We need the arm that carries one motor of a small quadcopter, 20,000 a year. One part number must serve left and right corners.

Datum: motor axis, x outward along the arm, y to the left seen from above. The motor is 31 mm across, with four M3 screws on a 16 or 19 mm circle and a 6 mm shaft clip underneath. Two M3 screws at (-101.1, 8.5) and (-101.8, -2.1) clamp the root in a 5 mm gap between two plates, whose grip starts about 95 mm inboard. The opposite arm's root meets this one on a plane at 54.5 degrees to x, crossing the axis at x = -119.4. A circuit board begins at a line square to that plane, through (-117.4, 2.9). A foot 10 mm wide sticks under the arm at x = -26.

Thrust is 15 N up; crashes put 100 N on the tip. Keep it light. We can't cut carbon or glass-fibre laminate.

The 5 mm gap fixes the thickness. The arm is bought ready cut, from a shop that routes carbon: 5 mm carbon-epoxy sheet, plies at 0 and 90 degrees, with one set of fibres along the arm. Its shank grows from 11 mm at the motor to about 12 mm at the root, wide enough for the foot.

Just outside the clamp the section modulus is 12.2 × 5² / 6 = 51 mm³. Thrust gives 15 × 93 / 51 = 27 MPa, which holds. The 100 N knock gives about 230 MPa, and the carbon stands about 600 MPa, 2.6 times as much. Full thrust lifts the motor 15 × 95³ / (3 × 55000 × 125) = 0.6 mm. Phenolic laminate, which needs no outside shop, breaks at the knock: at this thickness it needs a shank more than twice as wide and as heavy. In this shape it also lets the motor rise 15 × 95³ / (3 × 8000 × 125) = 4.3 mm, which is too soft for steady flight. Carbon conducts, and the root ends 0.5 mm short of the circuit board, so that gap must stay clear.

Four radial slots, 3.2 mm wide, take both screw circles around a 6.5 mm hole for the clip. The tip runs 23 mm past the axis, so it hits before the motor does. Root holes of 3.1 mm and a flat against the opposite root set the direction. All holes go straight through, so the arm can be turned over for the other hand.

CAD program (FreeCAD, mm):

```python
"""Arm."""

import math

import FreeCAD as App
import Part
from FreeCAD import Vector

ARM_T = 5  # carbon-epoxy sheet, plies at 0 and 90 deg, one set of fibres along x; bought ready cut
EDGE_BREAK = 0.3  # cut on the face that lies up on the router; tumbling breaks the other edges
M3_CLEAR = 3.2
M3_CLOSE = 3.1  # for the two screws that locate each arm
WHEELBASE = 260
MOTOR_BEARING = 41.6  # of each motor from the cross axis, seen from the centre
ARM_ANGLE = 35.5  # of each arm from the cross axis
MOTOR_X = WHEELBASE / 2 * math.cos(math.radians(MOTOR_BEARING))
MOTOR_Y = WHEELBASE / 2 * math.sin(math.radians(MOTOR_BEARING))
MOTOR_HOLE_D = 6.5  # clears the clip on the motor's shaft
MOTOR_SLOT_CIRCLES = (14, 19)  # takes the 16 and 19 mm M3 motor patterns
MOTOR_SLOT_ANGLE = 45
ROOT_GAP = 0.05  # the two roots of a pair butt on the centre line
INNER_X, INNER_Y = 10, 34.5  # arm screw into a short standoff, fore and aft
OUTER_X, OUTER_Y = 15.5, 25.5  # arm screw into a press nut, fore and aft
BAY_Y = 21  # roots and clamp plates end here: a four-in-one speed controller 41 long goes down between them
ARM_HALF = [(24.5, 0, 2), (18, 5.5, 20), (10.5, 7.5, 1.5), (7, 11.5, 2.5), (2.5, 10.5, 4), (0, 7.5, 1.2),
            (-4.5, 11.5, 3), (-8, 10.5, 4), (-14, 5.5, 7)]
ARM_WINDOW = [(19, 0, 1.1), (10.5, 3.2, 1.1), (7, 0, 1.1), (10.5, -3.2, 1.1)]
NUT_LOBE = [(21.5, 23.5, 3), (18.5, BAY_Y, 3)]  # as on the clamp plate, whose press nut needs 4.4 from its axis to any edge
ARM_ROOT = [(17, 37, 4), (10, 39, 4), (ROOT_GAP / 2, 35.5, 0.5), (ROOT_GAP / 2, BAY_Y, 0.5), *NUT_LOBE[::-1], (22, 25.5, 2)]


def rounded(corners):
    """A face from corners (x, y, radius)."""
    points = [Vector(x, y, 0) for x, y, r in corners]
    count = len(points)
    arcs = []
    for i, corner in enumerate(points):
        r = corners[i][2]
        back = (points[i - 1] - corner).normalize()
        ahead = (points[(i + 1) % count] - corner).normalize()
        half = back.getAngle(ahead) / 2
        setback = r / math.tan(half)
        middle = corner + (back + ahead).normalize() * (r / math.sin(half) - r)
        arcs.append((corner + back * setback, middle, corner + ahead * setback))
    edges = []
    for i, arc in enumerate(arcs):
        edges.append(Part.Arc(*arc).toShape())
        edges.append(Part.LineSegment(arc[2], arcs[(i + 1) % count][0]).toShape())
    return Part.Face(Part.Wire(edges))


def flipped(corners):
    """The mirror image across the x axis, running the same way round."""
    return [(x, -y, r) for x, y, r in reversed(corners)]


def on_arm(x, y):
    """A place in the frame, in the coordinates of the front right arm."""
    turn = App.Rotation(Vector(0, 0, 1), -ARM_ANGLE)
    place = turn.multVec(Vector(x - MOTOR_X, y - MOTOR_Y, 0))
    return place.x, place.y


def rim(part):
    """The outer edges of a plate's upper face."""
    return max(part.Faces, key=lambda f: f.CenterOfMass.z).OuterWire.Edges


def slot(start, end, width):
    """A face along the x axis, with round ends centred on start and end."""
    r = width / 2
    return Part.Face(Part.Wire([
        Part.LineSegment(Vector(start, -r, 0), Vector(end, -r, 0)).toShape(),
        Part.Arc(Vector(end, -r, 0), Vector(end + r, 0, 0), Vector(end, r, 0)).toShape(),
        Part.LineSegment(Vector(end, r, 0), Vector(start, r, 0)).toShape(),
        Part.Arc(Vector(start, r, 0), Vector(start - r, 0, 0), Vector(start, -r, 0)).toShape(),
    ]))


def make_arm():
    up = Vector(0, 0, ARM_T)
    root = [(*on_arm(x, y), r) for x, y, r in ARM_ROOT]
    inner, outer = (d / 2 for d in MOTOR_SLOT_CIRCLES)
    arm = rounded(ARM_HALF + root + flipped(ARM_HALF[1:])).extrude(up)
    arm = arm.makeChamfer(EDGE_BREAK, rim(arm))

    cuts = [Part.makeCylinder(MOTOR_HOLE_D / 2, ARM_T)]
    motor_slot = slot(inner, outer, M3_CLEAR).extrude(up)
    for i in range(4):
        cuts.append(motor_slot.rotated(Vector(0, 0, 0), Vector(0, 0, 1), MOTOR_SLOT_ANGLE + 90 * i))
    cuts.append(rounded(ARM_WINDOW).extrude(up))
    for x, y in (on_arm(INNER_X, INNER_Y), on_arm(OUTER_X, OUTER_Y)):
        cuts.append(Part.makeCylinder(M3_CLOSE / 2, ARM_T, Vector(x, y, 0)))
    return arm.cut(cuts)


result = make_arm()
Part.show(result)
```
